Between the metal cover of a bath's lid and the rubber that closes on the deck, a layer must hold back heat and cold. Positions are from the midpoint between the two handle screws, x forward.

- Bath: -40 to 200 °C.
- Cover above: x -106 to 119 mm, y ±126 mm, front corners of 22 mm radius. The layer must not show past it.
- Below, at one level: the rubber, from x -86 to 115 mm, and behind x -87 mm the steel plate of the control head, on which the lid's rear rests.
- Two spacers of 6 mm diameter pass through at y ±55 mm and take the screws' clamping force.
- Above the cover's rear edge, the control head's underside is 17.4 mm above that level, and it rises forward. The cover needs 3.2 mm of this. A plug under the lid reaches 3.3 mm below the deck's top, into the tank's mouth, so the lid must be raised by that much before it slides out forward.
- 2,500 pieces a year.

Closed-cell silicone sponge suits this place: it insulates, stands 200 °C, stays soft at -40 °C and does not soak up condensate. A flat piece needs only a steel-rule die.

At 8 mm thick, with 3.2 mm of cover on top, it leaves 17.4 - 8 - 3.2 = 6.2 mm under the control head. Raising the plug out of the tank's mouth takes 3.3 mm, so the lid slides out with 2.9 mm to spare.

The slab is 223 x 250 mm with 21 mm corners, so its edge stays 1 mm inside the cover. It reaches 18 mm over the head's plate, and the lid therefore rests on something soft at the rear as well.

The two holes are 9 mm wide round 6 mm spacers. The 1.5 mm all round allows for the scatter of a die-cut sponge when it is glued in place. As the spacers take the clamping force, the sponge is not crushed.

CAD program (FreeCAD, mm):

```python
"""Lid slab.

The midpoint between the handle screws is at x = 311, y = 0,
and the slab's underside is at z = 502.5.
"""

import FreeCAD as App
import Part
from FreeCAD import Vector

DECK_Z = 500
LID_X = (205, 430)
LID_W = 252
LID_R = 22
SEAL_T = 2.5
SLAB_T = 8
LID_Z = DECK_Z + SEAL_T + SLAB_T
HANDLE_X = 311
HANDLE_SCREWS = [(HANDLE_X, y) for y in (-55, 55)]


slab = Part.makeBox(
    LID_X[1] - LID_X[0] - 2,
    LID_W - 2,
    SLAB_T,
    Vector(LID_X[0] + 1, -LID_W / 2 + 1, LID_Z - SLAB_T),
)
corners = [e for e in slab.Edges if e.BoundBox.ZLength > SLAB_T / 2]
slab = slab.makeFillet(LID_R - 1, corners)

holes = [
    Part.makeCylinder(9 / 2, 2 * SLAB_T, Vector(x, y, LID_Z - 1.5 * SLAB_T))
    for x, y in HANDLE_SCREWS
]

result = slab.cut(holes)
Part.show(result)
```
